A pinion drives a robot's vertical carriage along a fixed rack. It sits on a gearbox shaft of 14 mm diameter with a 5 x 5 x 25 key; the shaft stands 35 mm out of the gearbox's face, which is the datum. The key lies between 7.5 and 32.5 mm from the datum. The rack is module 1.5 with a 20 degree pressure angle, 17 mm wide, and lies between 19 and 36 mm from the datum. The column's side is at 36 mm. The gearbox is bolted to a bracket 12 mm thick with a 40 mm bore, and must go in and out of it with the pinion already fixed. Peak force at the rack is 1900 N in both directions, at up to 565 mm/s. The carriage hangs on this mesh all day, and only a smear of grease can be expected. 300 pieces a year.

The bracket's bore sets the size. With 24 teeth the tip diameter is 39 mm, which passes through 40 mm; 25 teeth would be 40.5 mm. The pitch diameter is 36 mm, so 1900 N makes 34 N m.

I hob it from C45 and harden it, since the teeth carry the carriage's weight constantly. The face is 17 mm wide and overlaps the rack by 16 mm. Bending at the tooth root is about 1900 / (16 x 1.5 x 0.34) = 233 MPa. Each tooth is 0.1 mm thin, for running play.

A hub 28 mm across and 12 mm long reaches back into the bracket's bore and lets the whole key bear. The key's side sees about 34 000 / 7 / (20 x 2) = 121 MPa. An M4 set screw in the hub presses on the key and stops the pinion creeping along the shaft.

CAD program (CadQuery, mm):

```python
"""Pinion. Origin: on the axis, at the toothed end beside the column, 35 mm from the gearbox's face; z runs toward the gearbox."""

import math
import cadquery as cq

KEYS = {14: (5, 3, 2.3), 20: (6, 3.5, 2.8)}  # DIN 6885 by shaft: key, depth in the shaft, depth in the hub
LEAD_IN = 0.5
SHAFT_D = 14
MODULE, PINION_TEETH, PINION_W, BACKLASH, PRESSURE_ANGLE = 1.5, 24, 17, 0.1, 20
RACK_PITCH = math.pi * MODULE
PINION_HUB = 12
HUB_WALL = 7


def polar(r, angle):
    return r * math.cos(math.radians(angle)), r * math.sin(math.radians(angle))


pitch, pressure = MODULE * PINION_TEETH / 2, math.radians(PRESSURE_ANGLE)
base, root, tip = pitch * math.cos(pressure), pitch - 1.25 * MODULE, pitch + MODULE


def half_angle(r):
    roll = math.acos(base / max(r, base))
    return math.degrees((RACK_PITCH / 2 - BACKLASH) / (2 * pitch) + math.tan(pressure) - pressure - math.tan(roll) + roll)


radii = [base + (tip - base) * k / 4 for k in range(5)]
step = 360 / PINION_TEETH
foot = half_angle(base)

outline = cq.Workplane("XY").moveTo(*polar(root, -foot))
for tooth in range(PINION_TEETH):
    angle = tooth * step
    rising = [polar(r, angle - half_angle(r)) for r in radii]
    falling = [polar(r, angle + half_angle(r)) for r in reversed(radii)]
    outline = (
        outline.lineTo(*rising[0])
        .spline(rising[1:], includeCurrent=True)
        .threePointArc(polar(tip, angle), falling[0])
        .spline(falling[1:], includeCurrent=True)
        .lineTo(*polar(root, angle + foot))
        .threePointArc(polar(root, angle + step / 2), polar(root, angle + step - foot))
    )
pinion = outline.close().extrude(PINION_W)

hub = cq.Workplane("XY", origin=(0, 0, PINION_W)).circle(SHAFT_D / 2 + HUB_WALL).extrude(PINION_HUB)
pinion = (
    pinion.union(hub)
    .faces(">Z")
    .workplane(origin=(0, 0, 0))
    .hole(SHAFT_D)
    .edges("%CIRCLE")
    .edges(cq.selectors.RadiusNthSelector(0))
    .chamfer(LEAD_IN)
)

# The keyway on the +x side, with a set screw over the key
key, _, way = KEYS[SHAFT_D]
keyway = cq.Workplane("XY").box(SHAFT_D / 2 + way, key, PINION_W + PINION_HUB, centered=(False, True, False))
set_screw = cq.Workplane("YZ", origin=(SHAFT_D / 2, 0, PINION_W + 5)).circle(4 / 2).extrude(HUB_WALL)

result = pinion.cut(keyway).cut(set_screw)
```
